- Closes the underside of a quadcopter's frame: it clamps four arm roots up against a plate above them.
- Datum: the aircraft's centre, on the arms' underside; x across, y along.
- The arms are 5 mm thick and 13 mm wide, 16 mm at the root. They run out at 39.3 degrees from the x axis, one in each quarter.
- Eight M3 arm screws pass at (±10.8, ±4.2) and (±27.5, ±22.5), and four M3 stack screws at (±15.25, ±15.25). All come from below, with heads 5.7 mm across.
- Each arm carries a motor 150 mm from the centre that lifts with 24 N at peak. The upper plate's edge, 41 mm out, is the fulcrum.
- Tape round the arms starts 50 mm from the centre. The ground is 9 mm below the datum.
- Dry outdoor use, grit, hard landings. Mass matters.
- 300 a year.

Each motor levers its arm over the upper plate's edge, so the root presses down here with about 24 x 109 / 30 = 87 N. That calls for a stiff, strong sheet: 2 mm 7075-T6, routed to outline, which needs no press tool for 300 a year.

The plate follows the load. Four ears, 14 mm wide, run out under the arms and end 41 mm from the centre, level with the fulcrum above. They leave 3.9 mm of metal beyond the outer screw holes. Between the ears the outline draws in to 55 mm across and 42 mm along, because nothing is clamped there.

A window of 11 x 32 mm in the middle saves about 2 g and still leaves 3.7 mm to the inner arm screws. Its 3 mm corners suit the cutter and spread the stress. All twelve holes are plain 3.2 mm clearance; the threads are above, so the plate comes off from below.

The part in CadQuery (millimetres):

```python
"""Bottom plate. Clamps the arm roots from below; z = 0 is its underside, and the arms lie on z = 2"""

import math
import cadquery as cq

M3_CLEAR = 3.2
BOTTOM_T = 2
MOTOR_X, MOTOR_Y = 116, 95
ARM_ANGLE = math.degrees(math.atan2(MOTOR_Y, MOTOR_X))
CORNERS = [(-1, -1), (1, -1), (1, 1), (-1, 1)]  # front right, front left, rear left, rear right
ARM_SCREWS = [(11, -3.6), (35.5, 0)]  # from the centre, along the arm and across it
STACK_PITCH = 30.5  # standard controller stack, M3
STACK_AT = [(sx * STACK_PITCH / 2, sy * STACK_PITCH / 2) for sx, sy in CORNERS]
EAR_END, EAR_W, WAIST_X = 41, 14, 27.5
BOTTOM_END = 21
CENTRE_WINDOW = (0, 11, 32)
WINDOW_R = 3


def polar(radius, angle):
    return cq.Vector(radius * math.cos(math.radians(angle)), radius * math.sin(math.radians(angle)))


def on_arm(along, across=0, corner=(1, 1)):
    """A point of the plan, given along an arm and across it (positive toward the body's long axis)."""
    point = polar(along, ARM_ANGLE) + polar(across, ARM_ANGLE + 90)
    return (corner[0] * point.x, corner[1] * point.y)


def flipped(corners, sx=-1, sy=1):
    """The mirror image of a run of corners, in the order that carries the outline on."""
    return [(sx * x, sy * y) for x, y in reversed(corners)]


def window(y, across, along):
    return (
        cq.Workplane("XY")
        .center(0, y)
        .rect(across, along)
        .extrude(BOTTOM_T)
        .edges("|Z")
        .fillet(WINDOW_R)
    )


def from_centre(edge):
    """The distance of an upright edge from the plate's centre."""
    return math.hypot(edge.Center().x, edge.Center().y)


ARM_SCREW_AT = [on_arm(*at, corner) for corner in CORNERS for at in ARM_SCREWS]


def ear():
    """The two corners of the plate's ear under an arm, the outer one first."""
    return [on_arm(EAR_END, across) for across in (-EAR_W / 2, EAR_W / 2)]


def waist():
    """Where the outer edge of an ear runs into the plate's flank."""
    along = (WAIST_X - on_arm(0, -EAR_W / 2)[0]) / math.cos(math.radians(ARM_ANGLE))
    return on_arm(along, -EAR_W / 2)


along = (BOTTOM_END - on_arm(0, EAR_W / 2)[1]) / math.sin(math.radians(ARM_ANGLE))
quarter = [waist(), *ear(), on_arm(along, EAR_W / 2)]
half = flipped(quarter, 1, -1) + quarter

plate = (
    cq.Workplane("XY")
    .polyline(half + flipped(half))
    .close()
    .extrude(BOTTOM_T)
)
# the inner corners, then the ears
plate = plate.edges("|Z").filter(lambda e: from_centre(e) < EAR_END).fillet(8)
plate = plate.edges("|Z").filter(lambda e: from_centre(e) > EAR_END).fillet(3.5)

result = (
    plate.cut(window(*CENTRE_WINDOW))
    .faces(">Z")
    .workplane(origin=(0, 0, BOTTOM_T))
    .pushPoints(ARM_SCREW_AT + STACK_AT)
    .hole(M3_CLEAR)
)
```
